Joins a drone's leg strut to the skid that it lands on.

- Datum: where the two tube axes cross, at 90 degrees. z runs up the strut, y along the skid.
- Skid: carbon tube, 18 mm outside, 1 mm wall, 360 mm long, centred on the datum. It passes through and stays for good.
- Strut: carbon tube, 25 mm outside, 1 mm wall, ending at z = 14 mm. It must come out for repair with a hex key.
- Foam sleeves cover the skid from 80 mm either side of the middle.
- The ground lies 13 mm from the skid's axis; the strut leans 18 degrees from upright.
- Worst load: 140 N up at one end of the skid, which is 25 N m. As the strut leans, this acts on it as 24 N m about x and 8 N m of twist about z.
- Outdoors, grass and grit. 600 a year.

One tube is permanent and the other removable, so the joint is half socket, half clamp. It is milled from a 6061 block.

The skid is bonded in an 18.1 mm bore, 38 mm long. The 25 N m tips it in that bore with a peak pressure of 6 x 25,000 / (18 x 38²) = 5.8 MPa. The barrel is 21 mm across, so it stays 2.5 mm off the ground at any lean.

The strut stands on a floor at z = 14 and is gripped up to z = 36. The 24 N m about x gives 6 x 24,000 / (25 x 22²) = 12 MPa there. A 2.2 mm slit and one M2.5 screw through an ear close the upper band. Only friction holds the 8 N m of twist. The screw, tightened to 900 N, stands 31.5 mm from the back of the band and the strut's axis 13.5 mm, so the band presses on each side of the strut with 900 x 31.5 / 13.5 = 2,100 N. The tipping presses the strut against the socket with 1.5 x 24,000 / 22 = 1,640 N at either end, but in the band it takes from one side what it adds to the other, so only the lower end counts. At a friction of 0.15 they hold 0.15 x 12.5 x (2 x 2,100 + 1,640) = 11,000 N mm, or 11 N m, so the strut doesn't turn, but there is little to spare and the screw must be tight. The slit stops 6 mm above the floor, so the root of the socket stays a full ring. Below the band the ear is cut away, and the wall thins to 1.2 mm at one flank and in two short grooves.

The part in FreeCAD (millimetres):

```python
"""Skid tee."""

import math
import FreeCAD as App
import Part
from FreeCAD import Vector

X, Y, Z = Vector(1, 0, 0), Vector(0, 1, 0), Vector(0, 0, 1)
CLEAR = {2: 2.4, 2.5: 2.9, 3: 3.4, 4: 4.5}
LEAD = 0.3  # lead-in chamfer of the tubes' seats
BOND = 0.1  # bond line, on the diameter
SLIT = 2.2  # slit of a pinch clamp
EAR_HALF = 4.5
SKID_D = 18
LEG_D = 25
SOCKET_D = 29
TEE_D, TEE_L, TEE_SEAT, TEE_TOP, TEE_BAND, TEE_NOTCH = 21, 38, 14, 36, 9, 10


def outline(*points):
    """A polygon; a third number rounds that corner."""
    spots = [Vector(p[0], p[1], 0) for p in points]
    corners = []
    for i, p in enumerate(points):
        corner = spots[i]
        if len(p) == 3:
            a = (spots[i - 1] - corner).normalize()
            b = (spots[(i + 1) % len(spots)] - corner).normalize()
            half = a.getAngle(b) / 2
            reach = p[2] / math.tan(half)
            middle = corner + (a + b).normalize() * (p[2] / math.sin(half) - p[2])
            corners.append((corner + a * reach, middle, corner + b * reach))
        else:
            corners.append((corner,))
    edges = []
    for corner, following in zip(corners, corners[1:] + corners[:1]):
        if len(corner) == 3:
            edges.append(Part.Arc(*corner).toShape())
        # full rounds leave no straight between their arcs
        if (following[0] - corner[-1]).Length > 1e-6:
            edges.append(Part.LineSegment(corner[-1], following[0]).toShape())
    return Part.Face(Part.Wire(edges))


def mirrored(*half):
    """A polygon from its half at +x."""
    return outline(*half, *[(-p[0], *p[1:]) for p in reversed(half)])


def slot(a, b, width):
    """An upright slot between the centres a and b of its ends, a below b."""
    w = width / 2
    return outline((a[0] - w, a[1] - w, w), (a[0] + w, a[1] - w, w), (b[0] + w, b[1] + w, w), (b[0] - w, b[1] + w, w))


def blended(end, half, r):
    """The socket's disc with a tab out to x = end, its inside corners rounded for the cutter."""
    disc = SOCKET_D / 2
    way = math.copysign(1, end)
    cy = half + r
    centre = Vector(way * math.sqrt((disc + r) ** 2 - cy ** 2), cy, 0)
    on_disc = centre * (disc / (disc + r))
    on_tab = Vector(centre.x, half, 0)
    middle = centre - (centre * (1 / (disc + r)) + Y).normalize() * r

    def flip(v):
        return Vector(v.x, -v.y, 0)

    tip = Vector(end, half, 0)
    return Part.Face(Part.Wire([
        Part.Arc(on_disc, Vector(-way * disc, 0, 0), flip(on_disc)).toShape(),
        Part.Arc(flip(on_disc), flip(middle), flip(on_tab)).toShape(),
        Part.LineSegment(flip(on_tab), flip(tip)).toShape(),
        Part.LineSegment(flip(tip), tip).toShape(),
        Part.LineSegment(tip, on_tab).toShape(),
        Part.Arc(on_tab, middle, on_disc).toShape(),
    ]))


def pad(face, axis, start, end):
    """Extrudes along an axis. The face lies in (y, z) for "x", in (x, z) for "y" and in (x, y) for "z"."""
    way = {"x": X, "y": Y, "z": Z}[axis]
    turn = {
        "x": App.Rotation(Vector(1, 1, 1), 120),
        "y": App.Rotation(Vector(1, 0, 0), 90),
        "z": App.Rotation(),
    }[axis]
    placed = face.transformed(App.Placement(way * start, turn).toMatrix())
    return placed.extrude(way * (end - start))


def hole(mouth, into, d, depth, lead=0):
    tool = [Part.makeCylinder(d / 2, depth, mouth, into)]
    if lead:
        tool.append(Part.makeCone(d / 2 + lead, d / 2, lead, mouth, into))
    return tool


TEE_SCREW = (-SOCKET_D / 2 - 3.5, TEE_TOP - TEE_BAND / 2)

r, neck, band, ear = SOCKET_D / 2, TEE_SEAT - 1.5, TEE_TOP - TEE_BAND, TEE_SCREW[0] - 4

tee = pad(blended(ear, EAR_HALF + 1, 3.2), "z", neck, TEE_TOP)
tee = tee.fuse(pad(blended(r + 2, 3, 1.6), "z", band - 1.6, TEE_TOP)).removeSplitter()
tee = tee.common(pad(outline((r - 0.8, neck), (r - 0.8, band, 1.6), (r + 2, band), (r + 2, TEE_TOP), (ear, TEE_TOP, 4), (ear, band, 4), (0.5 - r, band, 3.2), (0.5 - r, neck)), "y", -r - 1, r + 1))  # clamp band with its ear and lug
saddle = mirrored((TEE_D / 2, -TEE_D / 2, TEE_D / 2), (TEE_D / 2, 5, 8.2), (r - 0.5, neck - 0.8), (r - 0.5, neck))
tee = tee.fuse(pad(saddle, "y", -TEE_L / 2, TEE_L / 2)).removeSplitter()

cuts = []
for side in (-1, 1):
    low = min(side * r, side * TEE_L / 2)
    cuts.append(Part.makeBox(2 * r, TEE_L / 2 - r, 1, Vector(-r, low, neck - 1)))
    cuts.append(pad(slot((0, TEE_SEAT + 2), (0, band - 2), SLIT), "y", side * (r - 0.8), side * (r + 1)))
    cuts.append(pad(slot((side * TEE_NOTCH, neck - 4), (side * TEE_NOTCH, neck + 2), SLIT), "x", TEE_D / 2 + 0.5, r))
cuts += hole(Vector(0, 0, TEE_TOP), -Z, LEG_D, TEE_TOP - TEE_SEAT, LEAD)
cuts += hole(Vector(0, -TEE_L / 2, 0), Y, SKID_D + BOND, TEE_L, LEAD)
cuts.append(Part.makeBox(1 - ear, SLIT, TEE_TOP - TEE_SEAT - 5, Vector(ear - 1, -SLIT / 2, TEE_SEAT + 6)))
cuts += hole(Vector(TEE_SCREW[0], -r, TEE_SCREW[1]), Y, 5, r - EAR_HALF)
cuts += hole(Vector(TEE_SCREW[0], -EAR_HALF, TEE_SCREW[1]), Y, CLEAR[2.5], EAR_HALF)
cuts += hole(Vector(TEE_SCREW[0], 0, TEE_SCREW[1]), Y, 2.5, r)
for tool in cuts:
    tee = tee.cut(tool)

result = tee.removeSplitter()
Part.show(result)
```
